We need the main shell of a left wing for a 1000 mm model plane: 5,000 a year, and as light as you can make it. Datum: x outboard from the centre plane, y aft from the nose, z up from the ground line, in mm.

The root meets a frame at x 56.6 (y 236), closing to 50.3 (y 402). Its section there is flat-bottomed, 166 long and 22 thick. A plastic block caps the root from y 271 to 348. Its collar round the spar and its lock boss at y 316, z 99.5 are at most 11.5 and 10.3 across, and reach x 63. A plug in the block at y 332, z 93 takes the leads of the servo and the radio bay, which run in a groove in the underside. An 8 mm spar at y 288, z 104 reaches x 350. A separate top cover, 3.4 thick, is glued on between y 246 and 362. The aileron hinges at y 368 from x 181 to 441. A servo, 23 x 12 x 22, goes in from below with its shaft at x 246.5, y 319.5. A plate 50 x 30 x 0.5 closes a radio bay underneath at x 376, y 309.

The lift is 26 N at most, centred at x 235.

A solid wing of this size is about 0.85 litre, or 127 g in foam of 150 g/l. With the top cover separate, I can mould the wing as an open shell: a 3.1 skin with six ribs 3 thick, and hollows between them.

Foam stays where something bears on it. The spar lies in a trough 8.2 wide with at least 3 of foam on each side. It runs to x 350.8, so the lift enters the spar over almost 300 mm and not at the root alone. More foam surrounds the servo and the radio bay.

The section thins from 22 at the root to 13.5 at x 452, as the bending moment falls. The underside is flat and rises by 1.2°, which gives a simple face for the servo and the radio bay.

The part in CadQuery (millimetres):

```python
"""Left wing."""

import math
import cadquery as cq

SPAN = 1000
TAPER = 0.038
GLUE = 0.08  # bond line
WING_LE, WING_TE, TE_THICK = 236, 402, 3
WING_BASE, DIHEDRAL = (50, 89.5), 1.2  # a point of the flat underside
WING_ROWS = [(44, WING_LE, 22.5, 0), (160, WING_LE, 20.8, 0), (265, WING_LE, 19.2, 0), (296, 238, 18.6, 0), (360, 248.5, 17, 0), (416, 262, 15, 0), (452, 275, 13.5, 0)]
TIP_ROWS = [WING_ROWS[-1], (461, 283, 13.3, 2.6), (472, 294.5, 12.2, 8.6), (484, 307.5, 10.5, 15.3), (493, 319, 8, 19.3), (498, 329, 5.6, 20.8), (SPAN / 2, 340, 4, 21)]
WING_FOIL = (-5, [0, 0.012, 0.042, 0.095, 0.177, 0.3, 0.455, 0.63, 0.795, 0.925, 0.993, 0.98, 0.87, 0.665, 0.37, 0])
ROOT_X = 38
ROOT_WIDTH = 18.5
ROOT_BLOCK_Y = (271, 348)
BLOCK_WALL = 1.6
SPAR_AT = (288, 104)
SPAR_D = 8
SPAR_LENGTH = 700
SPAR_WAY, SPAR_END_PLAY = SPAR_D + 0.2, 0.8
LOCK_AT = (316, 99.5)
BOSS_END_X = 63
LOCK_BOSS_D = 10
BLOCK_BOSSES = [(SPAR_AT, SPAR_D + 3.2), (LOCK_AT, LOCK_BOSS_D)]
GROOVE_WIDTH, GROOVE_DEPTH = 1.2, 0.7
INNER_PANEL = [(80, 286), (105, 260), (270, 260), (218, 354), (80, 354)]
OUTER_PANEL = [(292, 264), (403, 287), (415, 315), (393, 354), (242, 354)]
PANEL_RING, TIP_SEAM = (397, 309, 6), [(441, 291), (441, 362)]
LAMP_SEAM = [(414, 255), (425, 289), (441, 291), (453, 270)]
FENCE_X, FENCE_FOOT = 450, 101.5
FENCE_ROWS = [(287, 1, 4), (298, 3.4, 9.8), (320, 4.2, 12.3), (350, 4.2, 12), (376, 4, 10.4), (386, 1.2, 1.5)]  # station, half width, height
WIRE_GROOVE, WIRE_WIDTH, WIRE_DEPTH = [(85, 332), (213, 332), (224, 340), (335, 340), (356, 319)], 1.8, 4.8
PLUG_POCKET = (90, 324, 340, 7.4)
WING_BAY, BAY_SIZE, BAY_LEDGE, BAY_RADIUS = (376, 309), (50, 30), 3, 2
BAY_COVER_T = 0.5
BALANCE_MARK = (202, 277)
AILERON_X = (181, 441)
AILERON_Y = 368
AILERON_SLOPE = 0.19
WING_SERVO = (246.5, 319.5)
COVER_FRONT, COVER_BACK, COVER_T = 246, (INNER_PANEL[3][1], 362), 3.4
COVER_PLAN = [(40, COVER_FRONT), (281, COVER_FRONT), *OUTER_PANEL[:2], LAMP_SEAM[1], TIP_SEAM[0], (AILERON_X[1], COVER_BACK[1]), (AILERON_X[0], COVER_BACK[1]), (AILERON_X[0], COVER_BACK[0]), (40, COVER_BACK[0])]
WING_SKIN, WING_RIB, WING_RIBS = 3.1, 3, (114, 163, 211, 256, 304, 349)
SERVO_SIZE, SERVO_SHAFT_IN, SERVO_FOOT, SERVO_LUG = (23, 12, 22), 6, 30.5, (32, 2, 16)  # 9 g class; heights run up from the foot, which lies 30.5 below the arm's face
HINGE_GAP = 2
FILM_WIDTH = 12


def tan(degrees):
    return math.tan(math.radians(degrees))


def prism(points, plane, start, end, radius=0):
    body = cq.Workplane(plane).workplane(offset=start).polyline(points).close().extrude(end - start)
    if radius:
        body = body.edges(cq.selectors.ParallelDirSelector(body.plane.zDir)).fillet(radius)
    return body


def corners(u0, u1, v0, v1):
    return [(u0, v0), (u1, v0), (u1, v1), (u0, v1)]


def block(x0, x1, y0, y1, z0, z1):
    return prism(corners(x0, x1, y0, y1), "XY", z0, z1)


def shifted(points, by, closed=True):
    """The line through the points, moved to its left."""
    spots, out = [cq.Vector(*p) for p in points], []
    for k, p in enumerate(spots):
        before = p - spots[k - 1] if closed or k else spots[1] - p
        after = spots[(k + 1) % len(spots)] - p if closed or k < len(spots) - 1 else before
        a, b = (cq.Vector(-v.y, v.x).normalized() for v in (before, after))
        q = p + (a + b) * (by / (1 + a.dot(b)))
        out.append((q.x, q.y))
    return out


def track(points, width):
    """The outline of a groove along the points."""
    return shifted(points, width / 2, False) + shifted(points, -width / 2, False)[::-1]


def faired(rows, at):
    """The row at a station, on curves that pass through the given rows and never overshoot them."""
    k = min(max(sum(r[0] <= at for r in rows) - 1, 0), len(rows) - 2)
    rate = lambda i: [(v - u) / (rows[i + 1][0] - rows[i][0]) for u, v in zip(rows[i], rows[i + 1])]
    slope = lambda i: [2 * p * q / (p + q) if p * q > 0 else 0 for p, q in zip(rate(max(i - 1, 0)), rate(min(i, len(rows) - 2)))]
    h = rows[k + 1][0] - rows[k][0]
    t = (at - rows[k][0]) / h
    return [(1 + 2 * t) * (1 - t) ** 2 * a + t * (1 - t) ** 2 * h * p + t * t * (3 - 2 * t) * b + t * t * (t - 1) * h * q for a, b, p, q in zip(rows[k], rows[k + 1], slope(k), slope(k + 1))]


def steps(start, end, count):
    return [start + (end - start) * k / (count - 1) for k in range(count)]


def ridge(rows, place, count=9):
    """A rounded ridge along y that stands on z = 0, through rows of station, half width and height."""
    wires = []
    for y, half, high in (faired(rows, at) for at in steps(rows[0][0], rows[-1][0], count)):
        right, left = cq.Vector(half, y, 0), cq.Vector(-half, y, 0)
        arch = cq.Edge.makeBezier([right, cq.Vector(0.8 * half, y, high * 4 / 3), cq.Vector(-0.8 * half, y, high * 4 / 3), left])
        wires.append(cq.Wire.assembleEdges([arch, cq.Edge.makeLine(left, right)]))
    return cq.Solid.makeLoft(wires).moved(place)


def foil_points(lead, thick, inset=0.0):
    first, heights = WING_FOIL
    roots = [(first + k) / 10 for k in range(len(heights))]
    line = [cq.Vector(lead + (WING_TE - lead) * u * u, h * thick + (TE_THICK * u ** 6 if u > 0 else 0)) for u, h in zip(roots, heights)]
    ways = [(line[min(k + 1, len(line) - 1)] - line[max(k - 1, 0)]).normalized() for k in range(len(line))]
    ways[0] = cq.Vector(-1, 0)
    return [(p.x + inset * w.y, p.y - inset * w.x) for p, w in zip(line, ways)]


def wing_base(x):
    return WING_BASE[1] + tan(DIHEDRAL) * (x - WING_BASE[0])


def wing_top(x, y):
    _, lead, thick, _ = faired(WING_ROWS, x)
    return wing_base(x) + faired(foil_points(lead, thick)[5:], y)[1]


def wing_section(row, inset=0.0):
    """An aerofoil across x, from its under side round the nose to its blunt trailing edge."""
    x, lead, thick, droop = row
    base = wing_base(x) - droop
    spots = [cq.Vector(x, y, base + z) for y, z in foil_points(lead, thick, inset)]
    spots[-1] = cq.Vector(x, WING_TE - inset, spots[-1].z)
    heel = cq.Vector(x, WING_TE - inset, spots[0].z)
    ends = [cq.Vector(0, -0.1 * (WING_TE - lead), 0), (spots[-1] * 3 - spots[-2] * 4 + spots[-3]) * 0.5]
    return cq.Wire.assembleEdges([
        cq.Edge.makeSpline(spots, tangents=ends, parameters=[float(k) for k in range(len(spots))], scale=False),
        cq.Edge.makeLine(spots[-1], heel),
        cq.Edge.makeLine(heel, spots[0]),
    ])


def wing_skin(inset=0.0):
    return cq.Solid.makeLoft([wing_section(faired(WING_ROWS, x), inset) for x in steps(WING_ROWS[0][0], WING_ROWS[-1][0], 15)])


def root_x(y, out=0.0):
    """The root frames follow the fuselage's taper."""
    return ROOT_X + out - TAPER * (y - WING_LE)


def root_slab(inner, outer, y0=200, y1=430, z0=40, z1=140):
    """What lies between two planes parallel to the root frame's inner face."""
    return prism([(root_x(y0, inner), y0), (root_x(y0, outer), y0), (root_x(y1, outer), y1), (root_x(y1, inner), y1)], "XY", z0, z1)


UNDERSIDE = cq.Plane(origin=(0, 0, wing_base(0)), xDir=(1, 0, tan(DIHEDRAL)), normal=(-tan(DIHEDRAL), 0, 1))


def aileron_room():
    """The notch for the surface, and the land for the film."""
    start, end = (cq.Vector(x, AILERON_Y, wing_top(x, AILERON_Y) - 0.5) for x in AILERON_X)
    along = (end - start).normalized()
    aft = cq.Vector(0, 0, 1).cross(along).normalized() - cq.Vector(0, 0, AILERON_SLOPE)
    hinge, length = cq.Plane(origin=start, xDir=along, normal=along.cross(aft)), (end - start).Length
    notch = prism(corners(0, length, -HINGE_GAP / 2, 70), hinge, -25, 25)
    land = prism(corners(0, length, -FILM_WIDTH / 2 - 0.2, FILM_WIDTH / 2 + 0.2), hinge, 0, 5)
    return notch.union(land)


def servo_pocket(extra=0.0):
    """The bed of the case and its lugs, and the bay in which the arm swings; extra takes both that much deeper."""
    shaft = (*WING_SERVO, wing_base(WING_SERVO[0]) + SERVO_SIZE[1] / 2)
    plane = cq.Plane(origin=shaft, xDir=UNDERSIDE.xDir, normal=UNDERSIDE.zDir)
    (long, wide, high), (lugs, lug_t, lug_at), fit = SERVO_SIZE, SERVO_LUG, GLUE
    front, rear, foot, ear = SERVO_SHAFT_IN - long - fit, SERVO_SHAFT_IN + fit, -SERVO_FOOT - fit, (lugs - long) / 2
    lug = (lug_at - SERVO_FOOT - fit, lug_at + lug_t - SERVO_FOOT + fit)
    bed = [(foot, front), (lug[0], front), (lug[0], front - ear), (lug[1], front - ear), (lug[1], front), (high - SERVO_FOOT + fit, front), (high - SERVO_FOOT + fit, -11),
           (-3.5, -11), (-3.5, rear), (lug[1], rear), (lug[1], rear + ear), (lug[0], rear + ear), (lug[0], rear), (foot, rear)]
    return prism(bed, plane, -20, wide / 2 + extra), prism(corners(-6.5, 8, -12.5, 12.5), plane, -20, 4.2 + extra, 2.5)


def cradle(at, d, end):
    """A trough along x, open above."""
    y, z = at
    return cq.Workplane("YZ", origin=(40, 0, 0)).center(y, z + 10).slot2D(20 + d, d, 90).extrude(end - 40)


def root_cuts():
    """The wing's root face, and the room for the root block."""
    return [root_slab(-30, ROOT_WIDTH + 0.1), root_slab(0, ROOT_WIDTH + 0.1 + BLOCK_WALL + GLUE, ROOT_BLOCK_Y[0] - 0.2, ROOT_BLOCK_Y[1] + 0.2)]


def bay_outline(inset):
    (x, y), (long, wide) = WING_BAY, BAY_SIZE
    return corners(x - long / 2 + inset, x + long / 2 - inset, y - wide / 2 + inset, y + wide / 2 - inset)


def lifted_skin(by):
    return wing_skin().moved(cq.Location(cq.Vector(0, 0, by)))


def lined_wing():
    """The wing's skin with its panel lines."""
    top = cq.Workplane(UNDERSIDE).workplane(offset=4)
    lines = (
        top.center(*PANEL_RING[:2])
        .circle(PANEL_RING[2] + GROOVE_WIDTH / 2)
        .circle(PANEL_RING[2] - GROOVE_WIDTH / 2)
        .extrude(25)
    )
    for panel in (INNER_PANEL, OUTER_PANEL):
        groove = (
            cq.Workplane(UNDERSIDE).workplane(offset=4)
            .polyline(shifted(panel, -GROOVE_WIDTH / 2)).close()
            .polyline(shifted(panel, GROOVE_WIDTH / 2)).close()
            .extrude(25)
        )
        lines = lines.union(groove)
    for seam in (LAMP_SEAM, TIP_SEAM):
        lines = lines.union(prism(track(seam, GROOVE_WIDTH), UNDERSIDE, -3, 25))
    lines = lines.cut(wing_skin(GROOVE_DEPTH)).intersect(block(0, WING_ROWS[-1][0] - 0.7, 200, 420, 60, 140))
    return cq.Workplane(obj=wing_skin()).cut(lines)


def wing_cells():
    """The hollows between the ribs. Foam stays round the spar, the servo, and what is sunk into the underside."""
    (servo_x, servo_y), (pocket_x, *pocket_y, pocket_depth) = WING_SERVO, PLUG_POCKET
    beam = SPAR_WAY / 2 + WING_RIB
    cells = prism(shifted(COVER_PLAN, WING_RIB + 0.5), "XY", 85, 120)
    for rib in ((30, BOSS_END_X + 0.3 + WING_RIB, 230, 370), (30, SPAR_LENGTH / 2 + SPAR_END_PLAY + WING_RIB, SPAR_AT[0] - beam, SPAR_AT[0] + beam),
                (WING_RIBS[2], WING_RIBS[3], SPAR_AT[0], servo_y + 18), *((x - WING_RIB / 2, x + WING_RIB / 2, 230, 370) for x in WING_RIBS)):
        cells = cells.cut(block(*rib, 85, 120))
    return (
        cells.intersect(lifted_skin(WING_SKIN))
        .cut(prism(track(WIRE_GROOVE, WIRE_WIDTH + 2 * WING_RIB), UNDERSIDE, 0, WIRE_DEPTH + WING_RIB))
        .cut(prism(corners(45, pocket_x + WING_RIB, pocket_y[0] - WING_RIB, pocket_y[1] + WING_RIB), UNDERSIDE, 0, pocket_depth + WING_RIB))
        .cut(prism(corners(servo_x, servo_x + 28, servo_y - 5, servo_y + 5), UNDERSIDE, 0, 7))
        .cut(prism(bay_outline(-2), UNDERSIDE, 0, BAY_COVER_T + WING_SKIN + 0.3))
    )


def make_left_wing():
    under = lambda x, y=0: cq.Location(UNDERSIDE) * cq.Location(cq.Vector(x, y, 0.6), cq.Vector(0, 1, 0), 180)
    servo_x, servo_y = WING_SERVO

    wing = lined_wing()
    wing = wing.cut(prism(COVER_PLAN, "XY", 98, 120).cut(lifted_skin(-COVER_T - GLUE)))  # seat of the cover
    wing = wing.cut(wing_cells())
    wing = wing.union(cq.Solid.makeLoft([wing_section(row) for row in TIP_ROWS]))  # drooped tip
    wing = wing.union(ridge(FENCE_ROWS, cq.Location(cq.Vector(FENCE_X, 0, FENCE_FOOT - 2)), 12))
    for room in root_cuts():
        wing = wing.cut(room)
    wing = wing.cut(cradle(SPAR_AT, SPAR_WAY, SPAR_LENGTH / 2 + SPAR_END_PLAY))
    for at, d in BLOCK_BOSSES:
        wing = wing.cut(cradle(at, d + 0.5, BOSS_END_X + 0.3))

    wing = wing.union(ridge([(272, 3, 0.8), (287, 7, 4.4), (servo_y - 12.6, 8, 7)], under(servo_x + 0.5)))  # fairing ahead of the servo's arm
    quarter_turn = cq.Location(cq.Vector(0, 0, 0), cq.Vector(0, 0, 1), 90)
    wing = wing.union(ridge([(-7, 0.8, 0.8), (0, 2.5, 1.9), (7, 0.8, 0.8)], under(*BALANCE_MARK) * quarter_turn, 5))  # balance mark

    wing = wing.cut(aileron_room())
    for pocket in servo_pocket(10):
        wing = wing.cut(pocket)
    start = UNDERSIDE.toWorldCoords((servo_x + 7, servo_y, 1.5))
    way = UNDERSIDE.toWorldCoords((servo_x + 28, servo_y, -1.2)) - start
    wing = wing.cut(cq.Solid.makeCone(6 / 2, 3 / 2, way.Length, start, way))  # way for a driver to the arm's screw
    wing = wing.cut(prism(track(WIRE_GROOVE, WIRE_WIDTH), UNDERSIDE, -2, WIRE_DEPTH))
    wing = wing.cut(prism(corners(servo_x - SERVO_FOOT - 3, servo_x - SERVO_FOOT + 3.5, servo_y + 2, WIRE_GROOVE[0][1] + WIRE_WIDTH / 2 + 0.2), UNDERSIDE, -2, 20))  # the servo's lead
    wing = wing.cut(prism(corners(45, *PLUG_POCKET[:3]), UNDERSIDE, -2, PLUG_POCKET[3], 3))
    for inset, deep in ((-0.1, BAY_COVER_T), (BAY_LEDGE, 12)):
        wing = wing.cut(prism(bay_outline(inset), UNDERSIDE, -2, deep, BAY_RADIUS))
    return wing


result = make_left_wing()
```
